Each lower corner of a 7 kg portable console needs protection that also serves as its foot, 1,200 pieces a year; the full 70 N can rest on one corner, with knocks on top, in dusty rooms at -20 to 60 °C. The case corner is square with a 10 mm chamfer, and each of its two walls has an M3 thread behind it, 19.5 mm from the corner and 13.5 mm above the case's underside. A door stands 2.5 mm below that underside and rocker switches 2.6 mm out of the rear wall, and neither may touch when the console lies flat or stands on its rear; the rack leaves 8.5 mm on each side of the case.

Rubber takes the knocks and grips the shelf, so this is EPDM, compression moulded. The mould opens along the corner's diagonal, which frees both wings at once; the small screw seats are undercuts that the rubber stretches over.

It stands 5 mm out from each wall, more than the 2.6 mm of the switches and within the rack's 8.5. The sole is 4 mm thick and keeps the door 1.5 mm off the shelf. The wings run 30 mm from the corner and 40 mm up, and the rubber is about 6.4 mm thick over the chamfer.

A plain screw would sink into the rubber and work loose. I use shoulder screws with a 2 mm shoulder and leave 2.5 mm of rubber under the head, so it is squeezed by a fifth and no more. The 1 mm head then lies 2 mm below the surface and can't scratch. Three grooves, 3 mm wide and 1.2 deep, run round the outside.

CAD program (FreeCAD, mm):

```python
"""Bumper. The origin lies below the case's square corner, at the bottom of the sole; the case's underside is at z = FOOT."""

import FreeCAD as App
import Part
from FreeCAD import Vector

CORNER = 10
FOOT = 4
FIT = 0.2
PROUD, BUMPER_WING, BUMPER_H, BUMPER_FLAT, BUMPER_SCREW, BUMPER_Z = 5, 30, 40, 6, 19.5, 17.5
GROOVES, GROOVE_W, GROOVE_DEEP = (10.5, 19.5, 28.5), 3, 1.2
BUMPER_SHOULDER = (4.5, 2, 8, 1)
SQUEEZED = 0.8


def prism(points, low, high):
    outline = Part.makePolygon([Vector(x, y, low) for x, y in points + points[:1]])
    return Part.Face(outline).extrude(Vector(0, 0, high - low))


def shoulder_seat(body, place, inward, thickness, shoulder):
    hole = Part.makeCylinder(shoulder[0] / 2, thickness, place, inward)
    seat = Part.makeCylinder(shoulder[2] / 2 + FIT, thickness - shoulder[1] / SQUEEZED, place, inward)
    return body.cut(hole).cut(seat)


def corner_plan(proud, flat, wing):
    """The outside of a rubber corner, from the end of one wing to the end of the other."""
    return [(-proud, wing), (-proud, flat), (flat, -proud), (wing, -proud)]


def wing_ends(body, z):
    return [
        e
        for e in body.Edges
        if abs(e.CenterOfMass.z - z) < 1e-4 and max(e.CenterOfMass.x, e.CenterOfMass.y) > BUMPER_WING - 1e-4
    ]


bumper = prism(
    corner_plan(PROUD, BUMPER_FLAT, BUMPER_WING) + [(BUMPER_WING, CORNER), (CORNER, BUMPER_WING)], 0, BUMPER_H
).cut(prism(corner_plan(0, CORNER, 2 * BUMPER_WING), FOOT, BUMPER_H))

# the ends of the wings, top and bottom
bumper = bumper.makeFillet(16, wing_ends(bumper, BUMPER_H))
bumper = bumper.makeFillet(3.5, wing_ends(bumper, 0))

# the rim of the outside
outside = [
    min(bumper.Faces, key=lambda f: f.CenterOfMass.x),
    min(bumper.Faces, key=lambda f: f.CenterOfMass.y),
    min(bumper.Faces, key=lambda f: f.CenterOfMass.x + f.CenterOfMass.y),
]
bumper = bumper.makeFillet(3, [e for f in outside for e in f.Edges if e.Length < BUMPER_H - 1])

root = corner_plan(PROUD - GROOVE_DEEP, BUMPER_FLAT + GROOVE_DEEP / 2, BUMPER_WING)
for z in GROOVES:
    bumper = bumper.cut(
        prism(
            root + [(BUMPER_WING, -CORNER), (-CORNER, -CORNER), (-CORNER, BUMPER_WING)],
            z - GROOVE_W / 2,
            z + GROOVE_W / 2,
        )
    )

front = Vector(BUMPER_SCREW, -PROUD, BUMPER_Z)
left = Vector(-PROUD, BUMPER_SCREW, BUMPER_Z)
bumper = shoulder_seat(bumper, front, Vector(0, 1, 0), PROUD, BUMPER_SHOULDER)
bumper = shoulder_seat(bumper, left, Vector(1, 0, 0), PROUD, BUMPER_SHOULDER)

result = bumper
Part.show(result)
```
